- Task: take the drive from a motor's worm and pass it to a small steel pinion on the same axis, in a blind drive's greased gearbox.
- Worm: brass, single start, right-handed, module 0.6, pitch diameter 6 mm, lead angle 5.7°, 20° pressure angle. Centres 10.6 mm apart. The wheel turns once per 25 worm turns.
- Datum along the wheel's axis: the rear bearing's face. Worm axis at 5.3 mm. Front bearing face at 7.7 mm. Another gear turns up to 2.85 mm, behind the wheel.
- Pinion: 9 teeth, module 0.7, tip Ø8.19, root Ø5.25, ends at 6.55 mm. A 2 mm spindle runs on through it.
- Tooth force: 8.4 N when lifting, 14 N at a stall; 260 rpm; 0 to 45 °C.
- Number a year: 50,000.

Sliding against brass in grease suits acetal, provided that the teeth are strong enough. At a stall 14 N on a tooth 4 mm wide gives 14 / (4 × 0.6 × 0.34) = 17 MPa in bending, which acetal carries for the moment before the motor stops.

The 25 teeth lean 5.7° to follow the worm's thread. Over the 4 mm width that is a turn of only 4 × tan 5.7° / 7.5 = 0.053 rad, or 3°, so the teeth are moulded with the rest: the mould's tooth ring sits in a bearing and turns as the wheel is pushed straight off the socket's core. At 50,000 a year this spares hobbing each wheel.

The pinion already has teeth, and they serve as the key. A toothed socket 3 mm deep, 0.06 mm under size, is pressed over them, with a flared mouth to start it. Between socket and tooth roots 2.7 mm of material remain.

A 1 mm web closes the front. It stops the wheel on the pinion's end and so sets its place without a gauge. A 2.3 mm hole lets the spindle through without touching. The wheel ends 0.15 mm from the front bearing and clears the gear behind by 0.7 mm.

The model, in CadQuery:

```python
"""Worm wheel. The wheel's teeth lean at the worm's lead angle.

Z 0 is the wheel's rear face, 3.55 mm in front of the rear bearing's face. MOTOR_Z (the worm's axis), OUTPUT_Z and the
depths worked out from it count from the drive's back, 9 mm behind that bearing's face.
"""

import math
import cadquery as cq

FIRST_PINION = (9, 0.7, 0.5, 20)
WORM_WHEEL = (25, 0.6, 0, 20)
BACKLASH = 0.08
WORM_PITCH_D = 6
LEAD_ANGLE = math.degrees(math.atan(WORM_WHEEL[1] / WORM_PITCH_D))
MOTOR_Z = 14.3
WHEEL_GAP = 0.7
OUTPUT_Z, OUTPUT_W, MIDDLE_W, WORM_WHEEL_W, WHEEL_WEB = 5.75, 3, 2.4, 4, 1
MIDDLE_WHEEL_Z = OUTPUT_Z + OUTPUT_W + WHEEL_GAP
MIDDLE_FACE = MIDDLE_WHEEL_Z + MIDDLE_W
WORM_WHEEL_Z = MIDDLE_FACE + WHEEL_GAP
PINION_PRESS = 0.06
SPINDLE_D = 2


def tan(degrees):
    return math.tan(math.radians(degrees))


def tip_r(gear):
    """A small pinion's tips are shortened, so that they keep a land."""
    count, module, shift, pressure_angle = gear
    return (count / 2 + 1 + shift - 0.15 * (count < 12)) * module


def teeth(z, gear, turn=0, less=0):
    """An involute gear's outline at depth z, with a tooth on its X axis; less comes off its diameters and off each tooth's thickness."""
    count, module, shift, pressure_angle = gear
    pitch, angle = count * module / 2, math.radians(pressure_angle)
    base, root, tip = pitch * math.cos(angle), pitch - (1.25 - shift) * module - less / 2, tip_r(gear) - less / 2
    involute = lambda a: math.tan(a) - a
    thick = module * (math.pi / 2 + 2 * shift * math.tan(angle)) - BACKLASH / 2 - less
    flank = lambda r: thick / (2 * pitch) + involute(angle) - involute(math.acos(min(base / r, 1)))
    # Below the mating tooth's reach the flank flares into the root
    knee = max(base, root + 0.45 * module)
    half = lambda r: flank(r) + 0.12 * module / root * max((knee - r) / (knee - root), 0) ** 2
    step = 2 * math.pi / count

    def at(k, r, a):
        middle = math.radians(turn) + k * step
        return r * math.cos(middle + a), r * math.sin(middle + a)

    outline = cq.Workplane("XY", origin=(0, 0, z)).moveTo(*at(0, root, -half(root)))
    for k in range(count):
        for r0, r1 in [(root, knee), (knee, tip)]:
            r = (r0 + r1) / 2
            outline = outline.threePointArc(at(k, r, -half(r)), at(k, r1, -half(r1)))
        outline = outline.threePointArc(at(k, tip, 0), at(k, tip, half(tip)))
        for r0, r1 in [(tip, knee), (knee, root)]:
            r = (r0 + r1) / 2
            outline = outline.threePointArc(at(k, r, half(r)), at(k, r1, half(r1)))
        outline = outline.threePointArc(at(k, root - 0.03, step / 2), at(k, root, step - half(root)))
    return outline.close()


def pinion_socket():
    """The worm wheel's toothed socket, which is pressed on the pinion up to its web, and the hole that the spindle passes."""
    socket = teeth(0, FIRST_PINION, less=PINION_PRESS).extrude(WORM_WHEEL_W - WHEEL_WEB)
    lead_in = cq.Solid.makeCone(tip_r(FIRST_PINION) + 0.2, tip_r(FIRST_PINION) - 0.4, 0.35)
    hole = cq.Workplane("XY").circle((SPINDLE_D + 0.3) / 2).extrude(WORM_WHEEL_W)
    return socket.union(cq.Workplane(obj=lead_in)).union(hole)


lean = lambda z: math.degrees((WORM_WHEEL_Z + z - MOTOR_Z) * tan(LEAD_ANGLE) / (WORM_WHEEL[0] * WORM_WHEEL[1] / 2))
gear = cq.Solid.makeLoft([teeth(z, WORM_WHEEL, lean(z)).val() for z in (0, WORM_WHEEL_W)], True)

result = cq.Workplane(obj=gear).cut(pinion_socket())
```
